The shaft of a robot servo motor carries 12 Nm at up to 4,750 rpm, while a pinion on its front end is pushed sideways with 1,200 N, 75 mm ahead of that end. From the front end it carries: the pinion's 22 mm plug, 24 mm long and pressed in with 0.025 mm of interference, with an M6 screw reaching 14 mm beyond it; an oil seal for a 30 mm track at 2.5 to 9.5 mm; a 35 mm bearing at 16 to 33; the rotor core, 36 mm bore with a 3.9 mm tab, at 51 to 111, with a 3 mm ring at each end; a 25 mm bearing at 117 to 132; a 20 mm brake hub with a 6 mm key at 132 to 149; and a 12.7 mm resolver rotor with a 3 mm key at 167 to 183, then an M10 × 1 nut. 4,000 are made a year.

Of the working loads, bending governs. Before notch effect, the worst section is the end of the 30 mm seal track, hollowed by the pinion's socket: 1,200 N × 86.5 mm on 1,880 mm³ gives 55 MPa. The pressed plug adds a steady hoop stress of about 175 MPa at the socket's wall. Tempered 42CrMo4 carries both easily, and its seal track can be induction hardened against the lip. The shaft is turned from bar; bearing seats, track and socket are ground. The plug reaches 8 mm under the front bearing and swells its seat there by about 0.015 mm, more than the seat's own 0.01 mm of fit, so this seat must be finish ground after the pinion is pressed in.

Diameters fall both ways from a 42 mm collar, so every piece slides on from its own end. The collar stops the front bearing and the front ring. The core's seat is knurled to 36.04 mm, to grip punched bores that scatter. The socket is 27 mm deep, which leaves 3 mm beyond the plug, so the pinion seats on the shaft's end face. All three keyseats lie in one plane: they are milled in one setting, and the resolver lines up with the magnets. Grooves take a circlip at the front bearing and one behind the hub.

CAD program (build123d, mm):

```python
"""Shaft, standing on its front end at z = 0. The knurl on the core's seat is drawn plain.

A name that ends in _X is a station: the distance behind the motor's flange face, which lies 20 mm behind the shaft's front end.
"""

import math
from build123d import *

LEAD = 0.5  # lead-in chamfer
PITCH = {3: 0.5, 4: 0.7, 5: 0.8, 6: 1}
DRILL_POINT = 140
FRONT_BEARING = (35, 72, 17)  # 6207: bore, outside, width
REAR_BEARING = (25, 52, 15)  # 6205
BEARING_FIT = 0.01
LIP_SEAL = (30, 50, 7)  # DIN 3760: shaft, housing bore, width
FRONT_CLIP = (33, 1.5, 3.9)  # DIN 471 for 35: groove, thickness, width
HUB_CLIP = (19, 1.2, 2.6)  # DIN 471 for 20
CLIP_PLAY = 0.1
FLANGE_T = 13
FRONT_BEARING_X = FLANGE_T - FRONT_BEARING[2]
HOUSING_L = 100
REAR_X = FLANGE_T + HOUSING_L
STACK_X, STACK_L = 31, 60  # stacks are gauged under pressure, and made up to their length within half a sheet
STACK_END_X = STACK_X + STACK_L
CORE_BORE = 36
CORE_FIT = 0.04
CORE_KEYWAY_W = 4
CORE_KEYWAY_DEPTH = 2
RING_T = 3
SEAT_SPARE, RING_ROOM = 1.5, 3  # behind the rear ring: to the end of its seat, and to the bearing
REAR_BEARING_X = STACK_END_X + RING_T + RING_ROOM
REAR_BEARING_END_X = REAR_BEARING_X + REAR_BEARING[2]
NOSE_X = -20
SOCKET_D = 22
SOCKET_L = 27
SOCKET_LEAD = 1.1
PINION_SCREW = 6
PINION_THREAD = 13
FLOOR_T = 3.5
BRAKE_L = 16
PLATE_T = 3.6
ARMATURE_T = 4.6
AIR_GAP = 0.2
LINING_T = 1
DISC_CORE_T = 2.5
DISC_T = DISC_CORE_T + 2 * LINING_T
SPACER_L = DISC_T + ARMATURE_T + AIR_GAP
HUB_BORE = 20
HUB_L = 17
HUB_KEY = (6, 12, 3.5, 2.8)  # DIN 6885 A: width, length, depth in the shaft, depth in the hub
PLATE_X = REAR_X + FLOOR_T + 0.5
DISC_X = PLATE_X + PLATE_T
BRAKE_X = DISC_X + SPACER_L
HUB_CLIP_X = REAR_BEARING_END_X + HUB_L
KEY_X = REAR_BEARING_END_X + HUB_L / 2
RESOLVER_L = 16
RESOLVER_BORE = 12.7
CARRIER_LIP = 1
RESOLVER_KEY = (3, 10, 1.8, 1.4)  # DIN 6885 A, in line with the keyway that clocks the magnets
NUT_D = 10
CARRIER_X = BRAKE_X + BRAKE_L
RESOLVER_X = CARRIER_X + CARRIER_LIP
RESOLVER_END_X, RESOLVER_KEY_X = RESOLVER_X + RESOLVER_L, RESOLVER_X + 7
COLLAR_D, SHOULDER_D, CLIP_LAND, SHAFT_END_X, CENTRE_DEPTH = 42, 31, 3, 169, 3
NUT_RELIEF_D, NUT_RELIEF_L = 8.4, 2


def slope(angle):
    return math.tan(math.radians(angle))


def outline(corners, plane=Plane.XY):
    """A sketch of straight lines with rounded corners."""
    with BuildSketch(plane) as sketch:
        radii = [c[2] if len(c) > 2 else 0 for c in corners]
        with BuildLine():
            if any(radii):
                FilletPolyline(*[c[:2] for c in corners], radius=radii, close=True)
            else:
                Polyline(*[c[:2] for c in corners], close=True)
        make_face()
    return sketch.sketch


def half_section(points):
    """A sketch of (radius, z) points, to be revolved about Z."""
    return outline(points, Plane.XZ)


def point_of(d):
    return d / 2 / slope(DRILL_POINT / 2)


def drilled_depth(d, thread):
    return thread + 2 * PITCH[d]


def tapped(d, thread):
    """A blind tapped hole that runs down from z = 0."""
    core, depth = d - PITCH[d], drilled_depth(d, thread)
    with BuildPart(mode=Mode.PRIVATE) as hole:
        revolve(half_section([(0, 0), (d / 2, 0), (d / 2, -thread), (core / 2, -thread), (core / 2, -depth), (0, -depth - point_of(core))]), Axis.Z)
    return hole.part


def from_front(points, z):
    return Locations(*[Pos(x, y, z) * Rot(180, 0, 0) for x, y in points])


CORE_SEAT_END_X = STACK_END_X + RING_T + SEAT_SPARE


def shaft_steps():
    """The shaft's diameters from its nose, as (diameter, station at which it ends)."""
    return [(LIP_SEAL[0], FRONT_BEARING_X - FRONT_CLIP[1] - CLIP_LAND), (FRONT_BEARING[0] + BEARING_FIT, FLANGE_T), (COLLAR_D, STACK_X - RING_T),
            (CORE_BORE + CORE_FIT, CORE_SEAT_END_X), (SHOULDER_D, REAR_BEARING_X), (REAR_BEARING[0] + BEARING_FIT, REAR_BEARING_END_X - 0.2),
            (HUB_BORE - 0.02, RESOLVER_X), (RESOLVER_BORE - 0.02, RESOLVER_END_X - NUT_RELIEF_L), (NUT_D, SHAFT_END_X)]


SHAFT_GROOVES = [(FRONT_CLIP[0], FRONT_BEARING_X - FRONT_CLIP[1], FRONT_CLIP[1] + CLIP_PLAY), (HUB_CLIP[0], HUB_CLIP_X - CLIP_PLAY, HUB_CLIP[1] + CLIP_PLAY),
                 (NUT_RELIEF_D, RESOLVER_END_X - NUT_RELIEF_L, NUT_RELIEF_L)]  # diameter, station, width
KEYSEATS = [(CORE_KEYWAY_W, CORE_SEAT_END_X - STACK_X + CORE_KEYWAY_W, CORE_BORE / 2 - CORE_KEYWAY_DEPTH, (STACK_X + CORE_SEAT_END_X) / 2),
            (*HUB_KEY[:2], HUB_BORE / 2 - HUB_KEY[2], KEY_X), (*RESOLVER_KEY[:2], RESOLVER_BORE / 2 - RESOLVER_KEY[2], RESOLVER_KEY_X)]


def shaft_section():
    """(radius, z) along the outside, from the nose at z = 0, with a lead-in wherever something slides on."""
    points, steps, start = [], shaft_steps(), NOSE_X
    for k, (d, end) in enumerate(steps):
        front, back = k == 0 or steps[k - 1][0] < d, k == len(steps) - 1 or steps[k + 1][0] < d
        points += [(d / 2 - LEAD, start), (d / 2, start + LEAD)] if front else [(d / 2, start)]
        points += [(d / 2, end - LEAD), (d / 2 - LEAD, end)] if back else [(d / 2, end)]
        start = end
    return [(r, x - NOSE_X) for r, x in points]


length = SHAFT_END_X - NOSE_X
with BuildPart() as shaft:
    revolve(half_section([(0, SOCKET_L), (SOCKET_D / 2, SOCKET_L), (SOCKET_D / 2, SOCKET_LEAD), (SOCKET_D / 2 + SOCKET_LEAD, 0), *shaft_section(),
                          (CENTRE_DEPTH * slope(30), length), (0, length - CENTRE_DEPTH)]), Axis.Z)
    with from_front([(0, 0)], SOCKET_L):
        add(tapped(PINION_SCREW, PINION_THREAD), mode=Mode.SUBTRACT)
    for d, x, width in SHAFT_GROOVES:
        with BuildSketch(Plane.XY.offset(x - NOSE_X)):
            Circle(COLLAR_D / 2)
            Circle(d / 2, mode=Mode.SUBTRACT)
        extrude(amount=width, mode=Mode.SUBTRACT)
    for width, long, floor, x in KEYSEATS:
        with BuildSketch(Plane.YZ.offset(floor)):
            with Locations((0, x - NOSE_X)):
                SlotOverall(long, width, rotation=90)
        extrude(amount=width, mode=Mode.SUBTRACT)

result = shaft.part
```
